Central housing of a small servo, 500,000 a year. Datum: centre of the lower joint; x lengthwise, z up, mm.

- Passes a 23.4 x 11.9 opening. Cover joins at z 0, with a tongue 0.4 wide and 0.6 high along each side (x −3.3 to 8.3, y ±4.85 to ±5.25); gear housing (inside 21.2 x 9.7) at z 8.
- Motor from below: diameter 10, flats 8 apart along x, axis x −5.8, front face z 7.1, centring boss 4 x 0.6. Reaction 1.5 mN m.
- Gear pin: diameter 1, x −0.1, lower end z 5, upper end held by the gear housing; this part's share is 20 N sideways. Its first wheel, radius 4.92, has its underside at z 7.9 and needs 0.05 end play.
- Angle sensor from above: 8.4 x 3.5, x 5.9, underside z 4.2. Its 1.8 foot reaches z 3.75 and takes the push of fitting a horn. Key 1.2 x 4.2 at x 3.5 points down.
- Four 1 mm screws pass at x ±10.5, y ±4.75.
- Three 1.1 cores leave at +x over a cover land at z −4.8; squeeze them 0.2.

The motor comes from below and the sensor from above, so a deck divides the part. It is moulded in PA6 in a straight-pull tool: one half forms the motor pocket, the other the seats above.

- The outline is 23 x 11.5. That leaves 0.63 mm of wall beside the motor and 0.37 mm outside the screw holes, which free-flowing nylon can fill.
- A 4.03 bore in the deck centres the motor. Two ribs and a partition hold its flats.
- The pin's hole is 0.97, a light press. At 20 N it sees about 20 / (1 × 2.4) = 8 MPa.
- A raised face at z 7.85 gives the first wheel its 0.05 play.
- The sensor's pocket is 8.6, with six crush ribs that take up its tolerance. A thickened pad lies 0.05 under the foot, to take the horn's push.
- The lead jaw ends at z −4.8 + 1.1 − 0.2 = −3.9.
- Lips 0.6 high locate the gear housing.

The model, in FreeCAD:

```python
"""Middle case. Its origin is the middle of the lower seam; the Z_ heights count from the servo's underside, 7 below it."""

import math
import FreeCAD as App
import Part
from FreeCAD import Vector

LENGTH, WIDTH, CORNER_R = 23, 11.5, 1
WALL = 0.9
DRAFT = 0.5
INSIDE_R = 0.25
ROOM_R = 0.4
CORING_R = 0.55
Z_SEAM = 7
Z_DECK = 15
EDGE_R = 0.15
LIP_W, LIP_H, LIP_PLAY, LIP_END_X, LIP_SWEEP = 0.6, 0.6, 0.06, -4.2, 200
LEAD_IN, SMALL_LEAD_IN, CLEAR = 0.3, 0.1, 0.2  # the small one where a wall or seat has no room for more
TONGUE_W, TONGUE_H, TONGUE_GAP = 0.4, 0.6, 0.6
JAW_X = 8.3
JAW_W = 3.8
JAW_T = 0.75
Z_JAW = 3.1
SCREW_X = 10.5
SCREW_Y = 4.75
POST_R = 1.6
CLEARANCE_HOLE = 1.12
STAGES = [(0.2, 9, 48, 0.6), (0.3, 8, 32, 0.8), (0.3, 9, 31, 1.6), (0.4, 8, 22, 3.5)]
CENTRES = [m * (pinion + wheel) / 2 for m, pinion, wheel, _ in STAGES]
X_OUTPUT = 5.9
X_PIN = X_OUTPUT - CENTRES[3]
X_MOTOR = X_PIN - CENTRES[0]
Z_WHEELS = [14.9, 15.8, 16.9, 18.7]  # underside of each stage's wheel
Z_WELL = Z_WHEELS[0] - CLEAR  # the first wheel runs in a well of the deck
END_PLAY = 0.05
HUB_D = 1.8
BORE_LEAD_ANGLE = 25
WHEEL_ROOM_R = 5.15  # about either axle
PIN_D = 1
PIN_L = 12
Z_PIN = 12
PIN_PRESS = 0.03
PIN_SEAT_D = 2.8
MOTOR_D = 10
MOTOR_FLATS = 8
MOTOR_BOSS_D = 4
MOTOR_PLAY = 0.12
MOTOR_CORNER_R = 0.5
BOSS_PLAY = 0.03
UNIT_END_PLAY = 0.05
RIB_W = 0.8
RIB_Y = 1.6
Z_MOTOR = Z_DECK - WALL
POT_D = 8.4
POT_H = 3.5
POT_POCKET_D, POT_PRESS, POT_RIBS, POT_RIB_R, POT_RIB_H = 8.6, 0.09, 6, 0.4, 2  # crush ribs hold it
POT_KEY = (1.2, 4.2, 3)
POT_KEY_X = -2.4
POT_FOOT_D, POT_FOOT_H, THRUST_PAD_D = 1.8, 0.4, 3.4  # the shaft's foot stands on a pad of the case
Z_POT = Z_WELL - POT_H
SLOPE = math.tan(math.radians(DRAFT))
SCREWS = [(sx * SCREW_X, sy * SCREW_Y) for sx in (-1, 1) for sy in (-1, 1)]


def polar(radius, angle):
    return Vector(radius * math.cos(math.radians(angle)), radius * math.sin(math.radians(angle)), 0)


def toward(start, direction, distance):
    return start + direction * (distance / direction.Length)


def arc_about(centre, start, end):
    """The shorter arc about a centre."""
    middle = toward(centre, (start - centre) + (end - centre), (start - centre).Length)
    return Part.Arc(start, middle, end).toShape()


def rounded(corners, radius):
    """A counterclockwise outline from the centres of its corner arcs, each with the centre of the arc
    that leads to the next corner, or None for a straight side."""
    sides = []
    for (a, hub), (b, _) in zip(corners, corners[1:] + corners[:1]):
        along = b - a
        if hub is None:
            out_a = out_b = Vector(along.y, -along.x, 0)
        elif along.cross(hub - a).z > 0:  # bulges outward
            out_a, out_b = a - hub, b - hub
        else:
            out_a, out_b = hub - a, hub - b
        sides.append((toward(a, out_a, radius), toward(b, out_b, radius), hub, b))
    edges = []
    for (start, end, hub, corner), following in zip(sides, sides[1:] + sides[:1]):
        if hub is None:
            edges.append(Part.LineSegment(start, end).toShape())
        else:
            edges.append(arc_about(hub, start, end))
        edges.append(arc_about(corner, end, following[0]))
    return Part.Wire(edges)


def rectangle(x, y, length, width, draft=0, corner_r=0):
    """It starts at x and is centred on y; draft: how far its sides have moved inward."""
    inset = corner_r if corner_r else draft
    x0, x1 = x + inset, x + length - inset
    y0, y1 = y - width / 2 + inset, y + width / 2 - inset
    points = [Vector(x0, y0, 0), Vector(x1, y0, 0), Vector(x1, y1, 0), Vector(x0, y1, 0)]
    if corner_r:
        return rounded([(p, None) for p in points], corner_r - draft)
    return Part.makePolygon(points + points[:1])


def edges_at(shape, z):
    return [e for e in shape.Edges if abs(e.CenterOfMass.z - z) < 1e-5 and e.BoundBox.ZLength < 1e-3]


def drafted(outline, start, end, edge_r=0, hole=None):
    """An outline drawn from height start to height end, narrowing by the draft; edge_r rounds the far end."""
    draft = abs(end - start) * SLOPE

    def loft(profile, inset):
        near = profile(0).translated(Vector(0, 0, start))
        far = profile(inset).translated(Vector(0, 0, end))
        return Part.makeLoft([near, far], True, True)

    solid = loft(outline, draft)
    if hole:
        solid = solid.cut(loft(hole, -draft))
    if edge_r:
        solid = solid.makeFillet(edge_r, edges_at(solid, end))
    return solid


def prism(wire, z, height):
    return Part.Face(wire.translated(Vector(0, 0, z))).extrude(Vector(0, 0, height))


def sector(radii, start, sweep):
    """A piece of a ring about the origin."""
    inner, outer = radii
    angles = (start, start + sweep / 2, start + sweep)
    a = [polar(inner, angle) for angle in angles]
    b = [polar(outer, angle) for angle in angles]
    return Part.Wire([
        Part.Arc(b[0], b[1], b[2]).toShape(),
        Part.LineSegment(b[2], a[2]).toShape(),
        Part.Arc(a[2], a[1], a[0]).toShape(),
        Part.LineSegment(a[0], b[0]).toShape(),
    ])


def lead_in(x, z, diameter, size=LEAD_IN, down=False, angle=45):
    """The chamfer of a bore's mouth at height z; down: the bore runs downward from there."""
    flare = size * math.tan(math.radians(angle))
    wide, narrow = diameter / 2 + flare, diameter / 2 - flare / 2
    if down:
        return Part.makeCone(narrow, wide, 1.5 * size, Vector(x, 0, z - 1.5 * size))
    return Part.makeCone(wide, narrow, 1.5 * size, Vector(x, 0, z))


def case_outline(draft=0):
    return rectangle(-LENGTH / 2, 0, LENGTH, WIDTH, draft, CORNER_R)


def room_outline(inset=WALL, draft=0):
    """The inside of the case between its four screw posts."""
    reach = POST_R + inset - WALL + ROOM_R
    ax, by = LENGTH / 2 - inset - ROOM_R, WIDTH / 2 - inset - ROOM_R
    ay = SCREW_Y - math.sqrt(reach ** 2 - (SCREW_X - ax) ** 2)
    bx = SCREW_X - math.sqrt(reach ** 2 - (SCREW_Y - by) ** 2)
    return rounded([
        (Vector(ax, ay, 0), Vector(SCREW_X, SCREW_Y, 0)),
        (Vector(bx, by, 0), None),
        (Vector(-bx, by, 0), Vector(-SCREW_X, SCREW_Y, 0)),
        (Vector(-ax, ay, 0), None),
        (Vector(-ax, -ay, 0), Vector(-SCREW_X, -SCREW_Y, 0)),
        (Vector(-bx, -by, 0), None),
        (Vector(bx, -by, 0), Vector(SCREW_X, -SCREW_Y, 0)),
        (Vector(ax, -ay, 0), None),
    ], ROOM_R - draft)


def motor_outline(grow=0, x=0, draft=0):
    radius, flat = MOTOR_D / 2 + grow - MOTOR_CORNER_R, MOTOR_FLATS / 2 + grow - MOTOR_CORNER_R
    y = math.sqrt(radius ** 2 - flat ** 2)
    axis = Vector(x, 0, 0)
    return rounded([
        (Vector(x + flat, -y, 0), None),
        (Vector(x + flat, y, 0), axis),
        (Vector(x - flat, y, 0), None),
        (Vector(x - flat, -y, 0), axis),
    ], MOTOR_CORNER_R - draft)


def coring_outline(x, draft=0):
    """Between partition, pin seat and potentiometer pocket, on the +y side."""
    low, high = PIN_SEAT_D / 2 + CORING_R, (WIDTH - 2 * WALL - CLEAR) / 2 - CORING_R
    reach = POT_D / 2 + WALL + CORING_R
    return rounded([
        (Vector(x + CORING_R, low, 0), None),
        (Vector(X_OUTPUT - math.sqrt(reach ** 2 - low ** 2), low, 0), Vector(X_OUTPUT, 0, 0)),
        (Vector(X_OUTPUT - math.sqrt(reach ** 2 - high ** 2), high, 0), None),
        (Vector(x + CORING_R, high, 0), None),
    ], CORING_R - draft)


def middle_case_room():
    """The hollow under the deck: motor pocket, wire room and the rebate for the cover's tongue."""
    ceiling, pot_floor = Z_MOTOR - Z_SEAM, Z_POT - WALL - Z_SEAM
    gap = MOTOR_PLAY / 2
    rib_x = X_MOTOR - MOTOR_FLATS / 2 - gap
    partition_x = X_MOTOR + MOTOR_FLATS / 2 + gap
    room = drafted(lambda d: room_outline(draft=d), 0, ceiling, INSIDE_R)
    room = room.fuse(drafted(lambda d: motor_outline(gap + ceiling * SLOPE, X_MOTOR, d), 0, ceiling, INSIDE_R))
    # Two ribs and the partition hold the motor by its flats
    holders = [drafted(lambda d, y=y: rectangle(rib_x - 2, y, 2, RIB_W, d), ceiling, 0) for y in (-RIB_Y, RIB_Y)]
    block = drafted(lambda d: rectangle(partition_x, 0, LENGTH, 2 * WIDTH, d), ceiling, pot_floor)
    room = room.cut(holders + [block])
    # Corings between partition, pin seat and potentiometer pocket
    coring = drafted(lambda d: coring_outline(partition_x + WALL, d), pot_floor, Z_WELL - WALL - Z_SEAM, INSIDE_R)
    room = room.fuse([coring, coring.mirror(Vector(0, 0, 0), Vector(0, 1, 0))])
    # Ramps on the ribs and the partition lead the motor in
    ramps = []
    ramp_y = RIB_Y + RIB_W
    for x, z, side in ((rib_x, 0, -1), (partition_x, pot_floor, 1)):
        ramp = [
            Vector(x + side * 2 * LEAD_IN, -ramp_y, z),
            Vector(x - side * LEAD_IN, -ramp_y, z),
            Vector(x - side * LEAD_IN, -ramp_y, z + 6 * LEAD_IN),
        ]
        ramps.append(Part.Face(Part.makePolygon(ramp + ramp[:1])).extrude(Vector(0, 2 * ramp_y, 0)))
    room = room.fuse(ramps)
    room = room.cut(Part.makeCone(THRUST_PAD_D / 2 - WALL / 2, THRUST_PAD_D / 2, WALL, Vector(X_OUTPUT, 0, pot_floor - WALL)))
    room = room.fuse([prism(strip, 0, TONGUE_H + CLEAR) for strip in tongue_outline(LIP_PLAY)])
    return room.removeSplitter()


def tongue_outline(grow=0):
    """Strips along the inner edge of the lower seam, clear of the motor and the screw posts."""
    side_x = (X_MOTOR + MOTOR_D / 4, SCREW_X - POST_R - TONGUE_GAP)
    return [
        rectangle(side_x[0], s * (WIDTH / 2 - WALL + TONGUE_W / 2), side_x[1] - side_x[0], TONGUE_W, -grow)
        for s in (-1, 1)
    ]


def lead_jaw():
    """A channel that hangs from the potentiometer's floor, and a tongue of the end wall that closes it below the seam."""
    foot, root, wall_x = Z_JAW - Z_SEAM, Z_POT - WALL / 2 - Z_SEAM, LENGTH / 2 - WALL
    width = JAW_W - 2 * SMALL_LEAD_IN
    channel = drafted(
        lambda d: rectangle(JAW_X, 0, wall_x + WALL / 2 - JAW_X, width, d, ROOM_R),
        root, foot, EDGE_R,
        hole=lambda d: rectangle(JAW_X + JAW_T, 0, wall_x - JAW_X - JAW_T - CLEAR, width - 2 * JAW_T, d, ROOM_R),
    )
    tongue = drafted(
        lambda d: rectangle(wall_x + SMALL_LEAD_IN, 0, WALL - SMALL_LEAD_IN - LIP_PLAY, JAW_W, d),
        0, foot + CLEAR, EDGE_R,
    )
    return [channel, tongue]


def middle_case_screw_holes():
    """They widen downward with the outer wall, and so lead the screws in."""
    deck = Z_DECK - Z_SEAM
    return [
        Part.makeCone(CLEARANCE_HOLE / 2 + deck * SLOPE, CLEARANCE_HOLE / 2, deck, Vector(x, y, 0))
        for x, y in SCREWS
    ]


deck = Z_DECK - Z_SEAM
case = drafted(case_outline, 0, deck)

# Lips that locate the top case: a U at the motor end, an arc round the output axis
lip = prism(room_outline(WALL + LIP_PLAY), deck, LIP_H)
lip = lip.cut([
    prism(room_outline(WALL + LIP_PLAY + LIP_W), deck, LIP_H),
    Part.makeBox(2 * LENGTH, WIDTH, LIP_H, Vector(LIP_END_X, -WIDTH / 2, deck)),
])
arc = sector((POT_POCKET_D / 2 + LEAD_IN / 2, WHEEL_ROOM_R - LIP_PLAY), -LIP_SWEEP / 2, LIP_SWEEP)
arc_lip = prism(arc.translated(Vector(X_OUTPUT, 0, 0)), deck, LIP_H)
case = case.fuse([lip, arc_lip]).removeSplitter()
case = case.makeChamfer(CLEAR, edges_at(case, deck + LIP_H))

well = Vector(X_PIN, 0, Z_WELL - Z_SEAM)
case = case.cut(Part.makeCylinder(WHEEL_ROOM_R, Z_DECK - Z_WELL, well))
case = case.fuse(Part.makeCylinder(HUB_D / 2, CLEAR - END_PLAY, well))  # thrust face of the first gear
case = case.cut(middle_case_room())
case = case.fuse(lead_jaw()).removeSplitter()

case = case.cut(Part.makeCylinder((PIN_D - PIN_PRESS) / 2, PIN_L, Vector(X_PIN, 0, Z_PIN - Z_SEAM)))
case = case.cut(lead_in(X_PIN, Z_WHEELS[0] - END_PLAY - Z_SEAM, PIN_D - PIN_PRESS, down=True, angle=BORE_LEAD_ANGLE))
case = case.cut(Part.makeCylinder((MOTOR_BOSS_D + BOSS_PLAY) / 2, WALL, Vector(X_MOTOR, 0, Z_MOTOR - Z_SEAM)))
case = case.cut(lead_in(X_MOTOR, Z_MOTOR - Z_SEAM, MOTOR_BOSS_D + BOSS_PLAY, CLEAR))  # the pocket has led the motor this far

# Potentiometer pocket, with pointed crush ribs, a slot for the key and a seat for the shaft's foot
case = case.cut(lead_in(X_OUTPUT, deck, POT_POCKET_D, LEAD_IN + Z_DECK - Z_WELL, down=True, angle=BORE_LEAD_ANGLE / 2))
pot = Vector(X_OUTPUT, 0, Z_POT - Z_SEAM)
case = case.cut(Part.makeCylinder(POT_POCKET_D / 2, Z_DECK - Z_POT, pot))
ribs = []
for i in range(POT_RIBS):
    foot = pot + polar((POT_D - POT_PRESS) / 2 + POT_RIB_R, (180 + 360 * i) / POT_RIBS)
    rib = Part.makeCylinder(POT_RIB_R, POT_RIB_H, foot)
    ribs.append(rib.fuse(Part.makeCone(POT_RIB_R, POT_RIB_R / 2, 2 * LEAD_IN, foot + Vector(0, 0, POT_RIB_H))))
case = case.fuse(ribs).removeSplitter()
seat_h = POT_FOOT_H + UNIT_END_PLAY + END_PLAY
case = case.cut(Part.makeCylinder(POT_FOOT_D / 2 + CLEAR, seat_h, pot - Vector(0, 0, seat_h)))

slot = [size + 2 * LIP_PLAY for size in POT_KEY[:2]]
slot_x = X_OUTPUT + POT_KEY_X - slot[0] / 2
mouth = Part.makeLoft([
    rectangle(slot_x, 0, *slot, draft=-LEAD_IN).translated(Vector(0, 0, pot.z)),
    rectangle(slot_x, 0, *slot).translated(Vector(0, 0, pot.z - LEAD_IN)),
], True, True)
case = case.cut(mouth)
case = case.cut(Part.makeBox(*slot, POT_KEY[2], Vector(slot_x, -slot[1] / 2, pot.z - POT_KEY[2])))
case = case.cut(middle_case_screw_holes())

result = case.removeSplitter()
Part.show(result)
```
